The power cable of a servo motor plugs into this box, which stands on the side of the motor over a gasket. Heights are from its foot. It is held by four M3 screws into the motor at 39 × 35 mm and covers a lead opening that reaches 20.9 mm from its centre. Outward it must take a cable plug of shell size 20 with a 1 1/4-18 UNEF coupling nut. The contact insert has a 20.8 mm body, 6 mm long, and a 27.3 mm flange, 2 mm thick, with a 2.1 mm wide key slot. Contacts and leads, a small brake plug and an M4 earth connection need room inside. Nothing may stand more than 60 mm above the foot. It must be watertight to IP67 with the cable fitted, and it carries the pull of the cable; 10,000 a year.

Box and threaded barrel are one die-casting in A380, so there is no joint between them to seal. The foot is milled, and the barrel is turned and threaded to 31.75 mm over 10 mm. It ends 49.2 mm above the foot.

The box is 48 × 43 mm with 3 mm walls. Columns in its corners carry the M3 screws through the full 33.7 mm height, so the heads are reached from outside and the screws stay out of the wiring.

In the barrel, a ledge 32.7 mm above the foot carries the insert's flange in a 27.4 mm bore. The insert can be bonded there, which closes the last way in for water. A 2 mm rib in the bore fits the insert's slot and clocks the cable's plug.

The earth screw has its own boss, hanging from the roof to 12 mm above the foot. Its seat is spot-faced, and the M4 hole is blind.

CAD program (CadQuery, mm):

```python
"""Connector box."""

from math import cos, pi, radians, tan
import cadquery as cq

STOCK = 0.5  # left on castings for machining
DRAFT_OUT, DRAFT_IN = 1, 2
LEAD = 0.5  # lead-in chamfers
PILOT_FIT = 0.1
PITCH = {2.5: 0.45, 3: 0.5, 4: 0.7, 5: 0.8, 8: 1.25}
CLEARANCE = {2.5: 2.9, 3: 3.4, 4: 4.5, 5: 5.5, 8: 9}
GASKET_GAP = 0.8
FLANGE = 130
RIB_T = 4
FLAT = 63
EARTH_SEAT_D, EARTH_SEAT_DEPTH = 8.5, 0.2  # spot-faced and left bare of paint
BOX = (48, 43)
BOX_TOP = 97.5
BOX_WALL = 3
BOX_PITCH = (39, 35)
BOX_BOSS_D = 8
BOX_U, POWER_END = FLAT + GASKET_GAP, 113
BOX_H, BARREL_H = BOX_TOP - BOX_U, POWER_END - BOX_U
POWER_THREAD, POWER_PITCH, POWER_THREAD_L, BARREL_NECK_D, BARREL_BORE, BARREL_KEY = 31.75, 25.4 / 18, 10, 30, 27.4, (2, 1)
POWER_U = BOX_TOP - 1
INSERT_D = 20.8
BOND_SPOT, BOND_Z, BOND_THREAD = (7, -14.3), 12, 6  # the box's own earth screw


def lean(depth, angle):
    """How far a drafted wall leans over its depth."""
    return depth * tan(radians(angle))


def corners(pitch):
    return [(a * pitch[0] / 2, b * pitch[1] / 2) for a, b in ((1, 1), (-1, 1), (-1, -1), (1, -1))]


def turned(points):
    """A half section of (radius, height), revolved about the axis."""
    return cq.Workplane("XZ").polyline(points).close().revolve(360, (0, 0, 0), (0, 1, 0))


def drafted(width, height, z0, z1, draft, corner):
    """A rounded block that narrows from z0 to z1."""
    slope = lean(abs(z1 - z0), draft)
    base = cq.Sketch().rect(width, height).vertices().fillet(corner)
    end = cq.Sketch().rect(width - 2 * slope, height - 2 * slope).vertices().fillet(corner - slope)
    return (
        cq.Workplane("XY", origin=(0, 0, z0))
        .placeSketch(base, end.moved(cq.Location(cq.Vector(0, 0, z1 - z0))))
        .loft(ruled=True)
    )


def cone(diameter, z0, z1, angle):
    """A boss or core pin that has its diameter at z0 and narrows toward z1."""
    return turned([(0, z0), (diameter / 2, z0), (diameter / 2 - lean(abs(z1 - z0), angle), z1), (0, z1)])


def drill_depth(size, thread):
    """Full-diameter depth of the tap drill under a blind thread."""
    return thread + 2 * PITCH[size]


def tapped_hole(size, thread):
    """A blind thread with its tap drill, up from z = 0."""
    core, deep = (size - PITCH[size]) / 2, drill_depth(size, thread)
    return turned([(0, 0), (size / 2, 0), (size / 2, thread), (core, thread), (core, deep), (0, deep + core / tan(radians(59)))])


BOX_HOLES = corners(BOX_PITCH)
INSERT_SEAT_Z, INSERT_HOLE = POWER_U - BOX_U, INSERT_D + 2 * PILOT_FIT
THREAD_DEPTH, THREAD_ROOT = 5 / 8 * POWER_PITCH * cos(pi / 6), POWER_PITCH / 4  # the Unified form
THREAD_Z, THREAD_LEAD = BARREL_H - POWER_THREAD_L, (POWER_THREAD - BARREL_NECK_D) / 2
BARREL = [(BARREL_NECK_D / 2, BARREL_H), (POWER_THREAD / 2, BARREL_H - THREAD_LEAD), (POWER_THREAD / 2, THREAD_Z + THREAD_LEAD), (BARREL_NECK_D / 2, THREAD_Z), (BARREL_NECK_D / 2, BOX_H)]


def connector_box_casting():
    spread, ceiling, mouth = 2 * lean(BOX_H + STOCK, DRAFT_OUT), BOX_H - BOX_WALL, BARREL_H + STOCK
    bore, flare = BARREL_BORE / 2, lean(mouth - INSERT_SEAT_Z, DRAFT_OUT)

    room = (
        cq.Workplane("XY", origin=(0, 0, -STOCK))
        .rect(BOX[0] - 2 * BOX_WALL + spread, BOX[1] - 2 * BOX_WALL + spread)
        .extrude(ceiling + STOCK, taper=DRAFT_IN)
    )
    boss = cone(BOX_BOSS_D + 1, ceiling, -STOCK, DRAFT_IN)
    for x, y in BOX_HOLES:
        room = room.cut(boss.translate((x, y, 0)))
    room = room.edges("not <Z").fillet(1)

    bond_boss = cone(BOX_BOSS_D + 0.7, ceiling, BOND_Z - EARTH_SEAT_DEPTH, DRAFT_OUT).translate((*BOND_SPOT, 0))
    rib = (
        cq.Workplane("XY", origin=(BOND_SPOT[0], BOX_WALL - BOX[1] / 2, ceiling))
        .rect(RIB_T + 1.5, 3)
        .extrude(BOND_Z + LEAD - ceiling, taper=DRAFT_IN)
    )
    # The key clocks the insert and the cable's plug
    key = (
        cq.Workplane("XY", origin=(bore, 0, INSERT_SEAT_Z))
        .rect(2 * BARREL_KEY[1], BARREL_KEY[0])
        .extrude(BARREL_H - INSERT_SEAT_Z - 2, taper=0.5)
    )
    return (
        drafted(BOX[0] + spread, BOX[1] + spread, -STOCK, BOX_H + STOCK, DRAFT_OUT, corner=2.5)
        .union(cone(POWER_THREAD + 3 * STOCK, BOX_H + STOCK, mouth, DRAFT_OUT))
        .cut(room)
        .cut(turned([(0, ceiling), (INSERT_HOLE / 2, ceiling), (INSERT_HOLE / 2 + 0.1, INSERT_SEAT_Z), (bore, INSERT_SEAT_Z), (bore + flare, mouth), (0, mouth)]))
        .union(bond_boss)
        .union(rib)
        .union(key)
    )


def thread_turn():
    """One turn of the barrel's thread groove, up from z = 0."""
    root, rise = POWER_THREAD / 2 - THREAD_DEPTH, THREAD_DEPTH + 0.1
    mouth = THREAD_ROOT / 2 + lean(rise, 30)
    way = cq.Wire.makeHelix(POWER_PITCH, POWER_PITCH, root)
    return (
        cq.Workplane("XZ")
        .polyline([(root, -THREAD_ROOT / 2), (root + rise, -mouth), (root + rise, mouth), (root, THREAD_ROOT / 2)])
        .close()
        .sweep(way, isFrenet=True)
    )


far, turn = FLANGE, thread_turn()
box = (
    connector_box_casting()
    .cut(cq.Workplane("XY").rect(far, far).extrude(-far))
    .cut(turned([(0, BARREL_H), *BARREL, (far, BOX_H), (far, far), (0, far)]))
)
for k in range(-1, int(POWER_THREAD_L / POWER_PITCH) + 1):
    box = box.cut(turn.translate((0, 0, THREAD_Z + k * POWER_PITCH)))
box = (
    box.cut(cq.Workplane("XY").pushPoints(BOX_HOLES).circle(CLEARANCE[3] / 2).extrude(BARREL_H))
    .cut(cq.Workplane("XY", origin=(*BOND_SPOT, BOND_Z)).circle(EARTH_SEAT_D / 2).extrude(-2 * EARTH_SEAT_DEPTH))
    .cut(tapped_hole(4, BOND_THREAD).translate((*BOND_SPOT, BOND_Z)))
)

result = box
```
